This piston squeezes a film pack of chilled spread along a fixed sleeve. Distances run forward from the face of the metal pusher behind it.

- Sleeve: 140 mm bore, hard-anodised aluminium.
- Pusher: flat, about 126 x 80 mm, and carries all thrust.
- Screw end: 12 mm across, stands 9 mm out of the pusher. A 4 x 30 mm pin crosses it upright at 5.2 mm.
- Ball plunger: in the pusher, 24 mm to the right of the axis.
- Wiper: a rubber ring, 131 mm inside and 4 mm wide, near the front.
- Room: at the end of the stroke the outlet cap is 13 mm ahead of the pusher.
- Pressure: 7.5 bar at a stall.
- Washing: staff take it off from the front with a suction cup, so film and cup need a smooth, closed face.
- Number: 300 a year.

With the face closed, the fastening has to work from behind. The piston is a bayonet: a slot of 32 x 6 mm passes over the cross pin, and a quarter turn takes the pin into a 32 mm round chamber behind the slot's edges. Two small dimples, 24 mm either side of the axis, let the plunger click in whichever way round it goes on.

Acetal suits a part that is washed and may touch the sleeve. At this volume it is turned, and only the slot is milled. It is 12 mm thick, which leaves 1 mm before the cap.

The socket is 22 mm across and 9.5 mm deep, so the screw's end stays 0.5 mm clear. Its floor is 2.5 mm. The chamber leaves the floor without backing out to 32 mm across, though it is 4.7 mm thick beyond the socket. Taken as 2.5 mm all over, at 7.5 bar that disc sees at most 0.75 x 0.75 x 16² / 2.5² = 23 MPa, well under the 60 MPa or so at which acetal yields. The outside is 139 mm, 0.5 mm clear all round, and the wiper's groove begins 3 mm behind the face.

The part in CadQuery (millimetres):

```python
"""Piston. Its face is closed and smooth for the pack's film; it lies on z = 0, and z runs back to the pusher's face at z = 12. It goes over the screw's front pin, and a suction cup turns it a quarter, until the ball plunger clicks."""

import cadquery as cq

BORE = 140
PISTON_D = BORE - 1
PISTON_T = 12
WIPER_Z = 3
WIPER_D = BORE - 9
WIPER_W = 4
SOCKET_D = 22
SOCKET_DEPTH = 9.5
LOCK_Z = 6.8
LOCK_D = 32
PIN_D = 4
DETENT_X = 24
DIMPLE_D = 2.4

LOCK_SPAN = (LOCK_Z - PIN_D / 2 - 0.1, LOCK_Z + PIN_D / 2 + 0.1)
PISTON = [
    (0, 0),
    (PISTON_D / 2 - 0.5, 0),
    (PISTON_D / 2, 0.5),
    (PISTON_D / 2, WIPER_Z),
    (WIPER_D / 2, WIPER_Z),
    (WIPER_D / 2, WIPER_Z + WIPER_W),
    (PISTON_D / 2, WIPER_Z + WIPER_W),
    (PISTON_D / 2, PISTON_T - 2),
    (PISTON_D / 2 - 2, PISTON_T),
    (SOCKET_D / 2 + 0.5, PISTON_T),
    (SOCKET_D / 2, PISTON_T - 0.5),
    (SOCKET_D / 2, LOCK_SPAN[1]),
    (LOCK_D / 2, LOCK_SPAN[1]),
    (LOCK_D / 2, LOCK_SPAN[0]),
    (SOCKET_D / 2, LOCK_SPAN[0]),
    (SOCKET_D / 2, PISTON_T - SOCKET_DEPTH),
    (0, PISTON_T - SOCKET_DEPTH),
]

lock_slot = (
    cq.Workplane("XY")
    .workplane(offset=LOCK_Z)
    .placeSketch(cq.Sketch().rect(LOCK_D, PIN_D + 2).vertices().fillet(2.1))
    .extrude(PISTON_T)
)

dimple = cq.Solid.makeCone(0, DIMPLE_D / 2, DIMPLE_D / 2)
dimples = (
    cq.Workplane("XY", origin=(0, 0, PISTON_T - DIMPLE_D / 2))
    .pushPoints([(DETENT_X, 0), (-DETENT_X, 0)])
    .eachpoint(lambda loc: dimple.moved(loc), True)
)

piston = (
    cq.Workplane("XZ")
    .polyline(PISTON)
    .close()
    .revolve(360, (0, 0, 0), (0, 1, 0))
    .cut(lock_slot)
    .cut(dimples)
)

result = piston
```
